Two of a small quadcopter's four rotors turn anticlockwise, seen from above. Design their propeller. Heights are from the top of the motor's can.

- Shaft 0.8 mm, ending at 4.5; a bearing boss 2.2 mm across ends at 0.3.
- The motor's mount rises to 1.0 around a 4.6 mm opening.
- Thrust: 7.25 gf in hover, for at most 0.30 mN·m; about 12.7 gf at 28,000 rpm.
- Neighbouring rotors are 55.3 mm away.
- When the aircraft is folded, these blades cross those of the clockwise rotors, 0.7 mm thick and centred at 2.9, and must pass over them.
- Nothing above 9.8.
- Users hit things with it and replace it by hand.
- 600,000 a year.

At 41 mm across, hover takes an estimated 0.27 mN·m. Torque for the same thrust grows with diameter, so 50 mm would need 0.33 and exceed the limit.

The blades are cambered, 7.1 mm wide at most, and flatten from 30° at the root to 10.5° at the tip. They are 0.7 mm thick so that the mould fills, with a tapered trailing edge. At 28,000 rpm a 0.07 g blade pulls about 7 N on 2 mm² at the hub, or 3.5 MPa, far below what PA6 bears. PA6 also bends in a knock where a stiffer plastic would snap.

The hub sits 0.3 mm over the bearing boss and carries the blades at 3.8, which is 0.9 mm above the other pair. Its 0.75 mm bore grips the shaft over 3.9 mm, less a short lead-in, and still pulls off by hand.

CAD program (build123d, mm):

```python
"""Propeller CCW. Its z = 0 is the underside of the hub, 0.6 mm above the top of the motor's can."""

import math
from functools import cache
from build123d import *

WALL = 1.0
DRAFT = 0.6
SHAFT_GRIP = 0.05
POD_Z1 = 24.2
SHAFT_D = 0.8
SHAFT_L = 4.5
MOTOR_TOP = POD_Z1 - WALL
BLADE = [(1.0, 2.5, 30), (2.5, 3.3, 30), (5, 4.6, 27), (8, 5.9, 22), (11, 6.8, 17.5), (14, 7.1, 14.5),
         (16.5, 6.6, 12.5), (18.3, 5.5, 11.5), (19.5, 4.0, 11), (20.2, 2.3, 10.5), (20.5, 0.7, 10.5)]
BLADE_T = 0.7  # the mould fills no nylon wall under 0.6, so the aerofoil is thickened
FOIL = [(0.04, 0.6), (0.12, 0.9), (0.3, 1), (0.5, 1), (0.7, 0.93), (0.85, 0.74), (1, 0.35)]
BLADE_Z, CAMBER = 2.3, 0.05
HUB_D, HUB_H, CAP_D, PROP_H, PROP_Z = 3.6, 3.4, 2.8, 4.7, 23.8
STAGGER = 0.9  # the anticlockwise pair has a taller hub, so that folded blades pass over each other


def lean(height):
    return height * math.tan(math.radians(DRAFT))


def rounded(corners):
    """A face through corners (x, y) or (x, y, radius)."""
    if sum(a[0] * b[1] - a[1] * b[0] for a, b in zip(corners, corners[1:] + corners[:1])) < 0:
        corners = corners[::-1]
    points, runs = [Vector(*c[:2]) for c in corners], []
    for k, corner in enumerate(corners):
        p, r = points[k], (*corner, 0)[2]
        a, b = (points[k - 1] - p).normalized(), (points[(k + 1) % len(points)] - p).normalized()
        half = math.acos(a.dot(b)) / 2
        runs.append((p + a * (r / math.tan(half)), p + (a + b).normalized() * (r / math.sin(half) - r), p + b * (r / math.tan(half))))
    with BuildSketch() as sketch:
        with BuildLine():
            for run, following in zip(runs, runs[1:] + runs[:1]):
                if (run[0] - run[2]).length > 1e-6:
                    ThreePointArc(*run)
                if (run[2] - following[0]).length > 1e-6:
                    Line(run[2], following[0])
        make_face()
    return sketch.face()


def blade_section(r, chord, angle):
    """A cambered aerofoil, nearly flat below, that tapers to a thin trailing edge; the round leading edge is at +y."""
    slope = math.tan(math.radians(angle))
    half = BLADE_T / 2 / math.cos(math.radians(angle)) * min(1, chord / 2) ** 0.5

    def skin(s, t):
        y = (0.5 - s) * chord
        return r, y, BLADE_Z + y * slope + 4 * s * (1 - s) * CAMBER * chord + t * half

    around = [(s, -t) for s, t in reversed(FOIL)] + [(0, 0)] + FOIL
    steps = [math.copysign(math.sqrt(s), t) for s, t in around]
    outline = Edge.make_spline([skin(*at) for at in around], parameters=steps)
    return Wire([outline, Edge.make_line(outline @ 1, outline @ 0)])


def propeller(lift):
    """The anticlockwise hand, with its blades raised by lift."""
    blade = Solid.make_loft([blade_section(*row) for row in BLADE])
    bore, depth, hub, top = (SHAFT_D - SHAFT_GRIP) / 2, MOTOR_TOP + SHAFT_L - PROP_Z, HUB_H + lift, PROP_H + lift
    with BuildPart() as p:
        with BuildSketch(Plane.XZ):
            add(rounded([(0, 0), (HUB_D / 2 - lean(hub), 0, 0.2), (HUB_D / 2, hub, 0.3), (CAP_D / 2, hub + 0.2), (CAP_D / 2, top, 0.75),
                         (0.55, top), (0.45, top - 0.12), (0, top - 0.12)]))
        revolve(axis=Axis.Z)
        with Locations((0, 0, lift)):
            with PolarLocations(0, 2):
                add(blade)
        with BuildSketch(Plane.XZ):
            Polygon((0, 0), (bore + 0.3, 0), (bore, 0.3), (bore, depth), (0, depth), align=None)
        revolve(axis=Axis.Z, mode=Mode.SUBTRACT)
    return p.part


@cache
def make_propeller_ccw():
    return propeller(STAGGER)


result = make_propeller_ccw()
```
